Flexible sleeve that closes the gap between the left thigh and the pelvis of a humanoid robot, to keep fingers, hair and dust out of the hip. 20 a year.

Datum: where the hip's sideways axis crosses the leg axis. Points are (outward, up) in mm, seen from the front.
- Top edge of the thigh shell: (-100, -48), (-46, 11), (-3, 51), then nearly level outward. Inside, the shell is about 160 mm wide and 160 deep.
- Edge of the pelvis opening in front: (-94, -9), (-58, 46), (-18, 96), (19, 122). Behind: (-101, -7), (-78, 33), (-50, 57), (-11, 87), (24, 118). It is about 210 mm from front to back. Between the two, the crotch is a strip that ends at -106; on the outside the edge arches up to 153.
- The leg swings forward and back about an axis 108 mm above the datum and 30 in front of it. The pelvis shell outward of -57 and within 112 mm of this axis is a cover that turns with the leg; crotch and seat stay fixed.
- No fastening may show outside the shells.
- Leg motion: 110° forward, 25° back, 35° and 20° sideways, 40° of turn either way.
- Skin contact, damp wiping, room temperature.

The sleeve has to stretch on one side while it folds on the other, again and again, so it is sewn from coated stretch cloth: a knit of polyester and elastane, 0.3 mm thick, with a polyurethane skin that can be wiped. Twenty a year are cut and sewn without a mould, and printed elastic material would be a risk at this much flexing.

Both ends follow the slanted shell edges, the upper one in front, behind and outside, 3 mm above the edge so that it doesn't show. Each has a plain hem over flat elastic, 1.6 mm thick, that is taped inside the shell, 9 mm high in the thigh and 10 in the pelvis. Between them lie 18 folds, 8 mm deep. An elastic thread is sewn round each inner crease and draws the fold in again; elastic from hem to hem would have to stretch nearly four times in a leg raise.

Reach sets the folds. Moulded rubber has to be stripped off its core, which allows folds of about 2.4 mm. With six of them in the gap of about 57 mm at the front, each flank would span 4.8 mm and measure √(4.8² + 2.4²) = 5.4 mm, so unfolding would give only about a tenth more length. The 36 flanks of cloth measure at least 8 mm on average, which makes 36 × 8 = 288 mm before the cloth stretches. Outward of -57 the cover turns with the leg, so a leg raise asks nothing more there, save where the hem crosses onto the cover. Moving 35° sideways shifts the thigh end by up to 61 mm and turning it 40° by up to 74; with a gap of up to 70 that makes 205 mm at most.

Behind, a full leg raise asks far more. Seen from the swing axis, the thigh end goes from 102 mm back and 79 down to 109 forward and 69 down, while the seat end stays 147 back and 28 down. The gap grows from 68 to √(256² + 41²) = 259 mm, nearly four times, which moulded rubber and tape won't bear again and again. The cloth covers it by unfolding alone. In front, inward of -57, the shell is fixed too: the thigh end rises to 105 forward and 74 up, the pelvis end stays 55 forward and 83 down, and the gap grows from 46 to √(50² + 157²) = 165 mm.

It is further still from the seat end beside the crotch, 142 back and 71 down. With the raised leg also 35° out, the thigh end lies 180 forward, 23 down and 28 further out, which is √(322² + 48² + 28²) = 327 mm away, and about 340 with the leg turned as well. For that the cloth has to stretch by 340 / 288 = 1.18; a cloth is chosen that stretches by a quarter under a light pull, which makes 360 mm. Whether the folds draw in again without being pinched, whether the tape holds, and whether the cloth chafes on the hip's frame at full raise has to be tested.

The pelvis hem is drawn against the inside of its shell. A plain oval that follows the front edge all round would stand 17 mm off the crotch strip, 11 off the seat and 13 off the outer corner in front, and beside the crotch its back would hang up to 8 mm below the shell edge. Tape can't bridge that.

Two places need care. The crotch strip is flat and has no upright face for the tape, so a lip 12 mm high and 2 thick along each of its edges, run out into the shell at both ends, is asked of the pelvis shell's designer; the hem stands 1 mm beside it. On the outside the hem passes within the 44 mm wide stay that hangs the thigh's rim from the cover. It is taped to the stay, and on either side, where it is drawn up to 13 mm off the cover, the soft hem is pressed into the corner and taped there.

The hem as drawn still fails where it crosses from the fixed shell onto the cover, at -57 in front and 112 mm from the swing axis behind. In a full leg raise the cover's side of the crossing moves away by 2 × 89 × sin 55° = 146 mm in front and 2 × 112 × sin 55° = 183 behind, which would tear the hem off its tape. Before the sleeve is sewn, its pattern must get a wedge of the same cloth at each crossing, 150 mm wide at the hem in front and 190 behind, running out at the thigh, pleated and left untaped. The model below doesn't have the wedges yet. Whether they fold in again without being caught between cover and shell has to be tested.

The part in build123d (millimetres):

```python
"""Left hip bellows. The origin is on the floor in the robot's middle plane; x points outward, y back and z up. The brief's datum lies at (116, 0, 857)."""

import math
from functools import cache
from build123d import *

LEG_X = 116
TOE_OUT = 3
WALL = 3  # shells
RUBBER = 1.6  # bellows; here the hems, and the folds measured level, which leaves their slanting cloth 0.2 to 0.4 thick
FAR = 400  # the distance taken where no surface is met
PELVIS = ((848, -160, 160, -58, 60, 2.8, 0), (870, -165, 165, -82, 97, 2.8, -0.06), (905, -168, 168, -102, 123, 2.9, -0.14), (945, -170, 170, -115, 135, 3, -0.17), (985, -169, 169, -121, 133, 3, -0.17),
          (1020, -164, 164, -122, 123, 2.9, -0.12), (1082, -156, 156, -118, 100, 2.8, -0.04))
THIGH = ((565, -62, 53, -71, 44, 2.5, 0.08), (620, -71, 57, -78, 50, 2.6, 0.06), (681, -80, 63, -86, 61, 2.6, 0), (743, -88, 68, -89, 71, 2.5, 0.03), (805, -92, 72, -90, 76, 2.45, 0.04),
         (866, -94, 72, -87, 79, 2.5, 0), (925, -92, 68, -78, 74, 2.55, -0.04), (960, -88, 59, -67, 66, 2.5, -0.04))
GROIN_EDGE = ((22, 848), (58, 903), (98, 953), (135, 979), (178, 987))
SEAT_EDGE = ((15, 850), (38, 890), (66, 914), (105, 944), (140, 975), (178, 990))  # the same edge behind
COVER_EDGE = ((170, -64, 997), (163, -44, 1004), (154, -24, 1008), (154, 0, 1010), (154, 24, 1007), (170, 47, 1001), (170, 70, 989))  # the same edge outside: greatest x, y, z; 154 clears the stay of the thigh's rim
CROTCH_EDGE = ((11, 40), (11, 12), (11, -16), (11, -44), (20, -55))  # in plan, beside the lip on the crotch strip
THIGH_EDGE = ((-100, 809), (-46, 868), (-3, 909), (46, 942), (80, 957))
X, Y, Z = Vector(1, 0, 0), Vector(0, 1, 0), Vector(0, 0, 1)
CUT = Mode.SUBTRACT
AROUND = 32


def section(z, x0, x1, y0, y1, full=2, egg=0):
    """Points round a level section."""
    points = []
    for k in range(AROUND):
        c, s = math.cos(math.tau * (k + 3.5) / AROUND), math.sin(math.tau * (k + 3.5) / AROUND)
        r = (abs(c) ** full + abs(s) ** full) ** (-1 / full)
        points.append(Vector((x0 + x1) / 2 + (x1 - x0) / 2 * r * c * (1 + egg * r * s) / (1 + egg * egg / 2), (y0 + y1) / 2 + (y1 - y0) / 2 * r * s, z))
    return points


def hoop(points):
    return Edge.make_spline(points, periodic=True, parameters=list(range(len(points) + 1)))


def even(rows):
    """Rows at even steps, on curves that pass through the given ones and never overshoot them."""
    steps = [math.hypot(b[0] - a[0], max(abs(v - u) for u, v in zip(a[1:5], b[1:5]))) for a, b in zip(rows, rows[1:])]
    rates = [[(v - u) / h for u, v in zip(a, b)] for a, b, h in zip(rows, rows[1:], steps)]
    slopes = [rates[0], *([2 * p * q / (p + q) if p * q > 0 else 0 for p, q in zip(a, b)] for a, b in zip(rates, rates[1:])), rates[-1]]
    out, count = [], 2 * len(rows) + 2
    for i in range(count):
        s, k = i * sum(steps) / (count - 1), 0
        while k < len(steps) - 1 and s > steps[k]:
            s, k = s - steps[k], k + 1
        t, h = s / steps[k], steps[k]
        out.append([(1 + 2 * t) * (1 - t) ** 2 * a + t * (1 - t) ** 2 * h * p + t * t * (3 - 2 * t) * b + t * t * (t - 1) * h * q for a, b, p, q in zip(rows[k], rows[k + 1], slopes[k], slopes[k + 1])])
    return out


@cache
def body(rows, inset=0):
    """The smooth solid through the rows, or the one that lies so far under its surface."""
    grid, wires = [section(*r) for r in even(rows)], []
    for j, ring in enumerate(grid):
        below, above = grid[max(j - 1, 0)], grid[min(j + 1, len(grid) - 1)]
        points = [p - (ring[(k + 1) % AROUND] - ring[k - 1]).cross(above[k] - below[k]).normalized() * inset for k, p in enumerate(ring)]
        if j in (0, len(grid) - 1):
            level = sum(p.Z for p in points) / AROUND
            points = [Vector(p.X, p.Y, level) for p in points]
        wires.append(Wire(hoop(points)))
    return Solid.make_loft(wires)


def reach(solid, at, way):
    """How far the surface lies from a point inside."""
    at, way = Vector(at), Vector(way).normalized()
    return min((d for p, _ in solid.find_intersection_points(Axis(at, way)) if (d := (p - at).dot(way)) > 0), default=FAR)


def within(ring, *rooms, edge=None):
    """A ring of points drawn in until it lies in the rooms; edge gives its height from x."""
    middle, points = sum(ring, Vector()) / AROUND, []
    for p in ring:
        way, q = Vector(p.X - middle.X, p.Y - middle.Y), p
        for _ in range(4 if edge else 1):
            start = Vector(middle.X, middle.Y, edge(q.X) if edge else p.Z)
            q = start + way.normalized() * min([way.length, *(reach(room, start, way) for room in rooms)])
        points.append(q)
    return points


def height(edge, x):
    """The height of a run of points at x."""
    a, b = next(((a, b) for a, b in zip(edge, edge[1:]) if x < b[0]), edge[-2:])
    return a[1] + (b[1] - a[1]) * (x - a[0]) / (b[0] - a[0])


def ruled(rings, ends=False):
    """The solid inside straight bands from ring to ring: round a closed run of rings, or with flat ends."""
    hoops = [hoop(r) for r in rings]
    faces = [Face.make_surface_from_curves(a, b) for a, b in zip(hoops, hoops[1:] + ([] if ends else hoops[:1]))]
    return Solid(Shell(faces + [Face(Wire(h)) for h in (hoops[0], hoops[-1]) if ends])).fix()


def inward(ring, by):
    middle = sum(ring, Vector()) / AROUND
    return [p - Vector(p.X - middle.X, p.Y - middle.Y).normalized() * by for p in ring]


def bellows(rings, folds, depth=2, window=None, brim=(), lift=RUBBER):
    """A sleeve through rings, lowest first, with so many folds between each two; the rings of a flat brim have their wall on top, or below if the lift is negative."""
    outer = [rings[0]]
    for a, b, count in zip(rings, rings[1:], folds):
        outer += [inward([p + (q - p) * (k / (2 * count)) for p, q in zip(a, b)], depth * (k % 2)) for k in range(1, 2 * count)] + [b]
    inner = [[p + Z * (lift * (ring in brim)) for p in inward(ring, RUBBER)] for ring in outer]
    with BuildPart() as boot:
        add(ruled(outer + inner[::-1]))
        if window:
            add(window, mode=CUT)
    part = boot.part
    part.outer, part.inner, part.window = outer, inner, window
    return part


LEG = Pos(LEG_X, 0, 0) * Rot(0, 0, TOE_OUT)


def pelvis_ring(over):
    """A ring against the inside of the pelvis shell, so far over the edge of the leg's opening."""
    shell = body(PELVIS, WALL + 0.5)

    def against(x, y, z, way, most=FAR):
        at = Vector(x, y, z + over)
        return at + way * min(most, reach(shell, at, way))
    outside = [against(90, y, z, X, x - 90) for x, y, z in COVER_EDGE]
    back = [against(x, 0, height(SEAT_EDGE, x), Y) for x in (130, 118, 105, 92, 79, 66, 53, 39, 27, 17)]
    crotch = [Vector(x, y, SEAT_EDGE[0][1] + over) for x, y in CROTCH_EDGE]
    front = [against(x, 0, height(GROIN_EDGE, x), -Y) for x in (30, 42, 55, 68, 81, 94, 107, 121, 135, 150)]
    return [outside[-1], *back, *crotch, *front, *outside[:-1]]  # in the order of a section's points


@cache
def make_left_hip_bellows():
    thigh = LEG * body(THIGH, WALL)
    low = [within(section(0, 10, 200, -110, 100), thigh, edge=lambda x: min(height(THIGH_EDGE, x - LEG_X), 908 + (x - LEG_X) / 8) - under) for under in (14, 5)]
    low.append(inward(within(section(0, 10, 166, -110, 100, 2.5), thigh, edge=lambda x: height(THIGH_EDGE, x - LEG_X) + 1), 1))
    high = [pelvis_ring(over) for over in (3, 13)]
    return bellows(low + high, (0, 0, 18, 0), 8)  # 36 flanks of 8 mm: 288 mm of cloth


result = make_left_hip_bellows()
```
